We clean a conveyor belt with a roller that turns against it in a solvent bath. You design the roller's shell; shaft and end discs follow, and the discs will be cut to your bore.

From the roller's axis, the face of the belt lies 59.8 mm away, backed by rubber. The solvent stands 54 below the axis and the bath's floor 91 below. The belt is 610 wide. A steel blade 624 long strips the surface all the time with 90 N. The bath's end walls are 640 apart. The discs' outer faces stand 304 from the middle on each side.

The belt is pressed on with 430 N. The roller makes 27 rpm, against the belt's direction. Runout must stay small beside the 0.2 mm that the roller sinks into the rubber. Annual quantity: 25.

The belt's distance sets the diameter: 120 mm presses 0.2 into the rubber and dips 6 mm into the solvent. A length of 628 covers the belt by 9 mm and the blade by 2 at each end, and leaves 6 mm to the bath's walls.

Strength hardly matters. With 430 N spread over the 608 mm between discs, a 5 mm wall bends by about 0.002 mm. I choose that wall so the tube can be turned, welded to its discs and ground without becoming thin anywhere.

Welding pulls a tube out of true, so the order of work matters more than the size. The S235 tube is turned first and welded to discs and shaft. Then it is ground while running on its own journals, which removes the distortion from the face that belt and blade touch.

Hard chrome, 25 µm, comes last. It resists the blade's constant rubbing and the solvent. Small chamfers break the end corners.

CAD program (OpenSCAD, mm):

```openscad
// Roller shell.

$fn = 180;

DRUM_WALL = 5;
ROLLER_D = 120;
ROLLER_L = 628;
EDGE_CHAMFER = 0.5;

// A tube about z, centred on the origin, with its outer end edges chamfered.
module tube(d, wall, length, chamfer) {
    r = d / 2;
    z = length / 2;
    rotate_extrude()
        polygon([
            [r - wall, -z],
            [r - chamfer, -z],
            [r, -z + chamfer],
            [r, z - chamfer],
            [r - chamfer, z],
            [r - wall, z]
        ]);
}

tube(ROLLER_D, DRUM_WALL, ROLLER_L, EDGE_CHAMFER);
```
